- This part carries push and pull between a switch handle's crank and a pivoting latch, and turns freely in both.
- Datum: the outer faces of handle and latch, both in the plane x = 0. x points outward.
- Holes: 1.65 mm diameter, parallel to x, 13.9 mm apart. The handle's hole is blind and 3.9 mm deep; the latch's goes through 3.7 mm. The handle is PA6, the latch PA6-GF30.
- Room outside the faces: 2.3 mm to the case wall. The post on which the latch pivots stands 0.2 mm out of them, and the link passes over it when the switch trips.
- Load: up to 160 N pull, when a finger forces the handle while the contacts are stuck. Normal push is about 40 N.
- It is put in from outside, after handle and latch are in place.
- 10,000 operations, -25 to +60 °C, dry.
- Needed: 1,000,000 a year.

Two parallel holes reached from one side suit a plain U of wire. One bent piece gives both pivot pins and the bar between them.

The wire is 1.5 mm, which turns in the 1.65 mm holes. The bar's centre stands 1.3 mm outside the faces. That leaves 0.55 mm to handle and latch, 0.35 mm to the end of the latch's post and 0.25 mm to the case wall. The legs reach 4.9 mm from the bar's centre, so they fill the latch's hole almost to its end without touching the bottom of the handle's.

The offset bar bends under load. The legs tilt and bear near the mouths of the holes, but at 80 MPa the handle's plastic needs 160 / (1.5 × 80) = 1.3 mm of leg, so the pull acts about 0.7 mm inside the face. At 160 N the moment is 160 × (1.3 + 0.7) = 320 N mm, about 970 MPa in 1.5 mm wire, plus 90 MPa of direct tension. Annealed wire would yield, so C45 is bent soft, then hardened and tempered to 38 HRC. It then yields at about 1,050 MPa, which the outermost fibres just reach at 160 N. The whole section gives way only near 1,050 × 1.5³ / 6 = 590 N mm, so the link keeps its shape. Nickel plating follows.

CAD program (CadQuery, mm):

```python
"""Link. x = 0 is the bar's centre, 1.3 mm outside the faces of handle and latch; y runs along the bar from the latch's leg."""

import cadquery as cq
from math import cos, dist, radians, sin

HANDLE = (9.5, 62.6)
MAIN = (-7, 46)
CRANK = 5
CRANK_ANGLE = 124
LINK_D = 1.5
LINK_LEG = 4.9
POST_R = 8
POST_ANGLE = 64
LATCH_ARM = 3.3
LATCH_ANGLE = 72


def at_angle(radius, angle, about=(0, 0)):
    return about[0] + radius * cos(radians(angle)), about[1] + radius * sin(radians(angle))


def shifted(point, by):
    return point[0] + by[0], point[1] + by[1]


POST = at_angle(POST_R, POST_ANGLE)
CRANK_PIN = at_angle(CRANK, CRANK_ANGLE)
LATCH_PIN = at_angle(LATCH_ARM, LATCH_ANGLE, POST)
LINK_ENDS = shifted(CRANK_PIN, HANDLE), shifted(LATCH_PIN, MAIN)
LINK_L = dist(*LINK_ENDS)

wire = LINK_D
span = LINK_L
legs = (LINK_LEG, LINK_LEG)

path = (
    cq.Workplane("XY")
    .moveTo(-legs[0], 0)
    .lineTo(-wire, 0)
    .tangentArcPoint((0, wire), relative=False)
    .lineTo(0, span - wire)
    .tangentArcPoint((-wire, span), relative=False)
    .lineTo(-legs[1], span)
)

staple = cq.Workplane("YZ", origin=(-legs[0], 0, 0)).circle(wire / 2).sweep(path)

result = staple
```
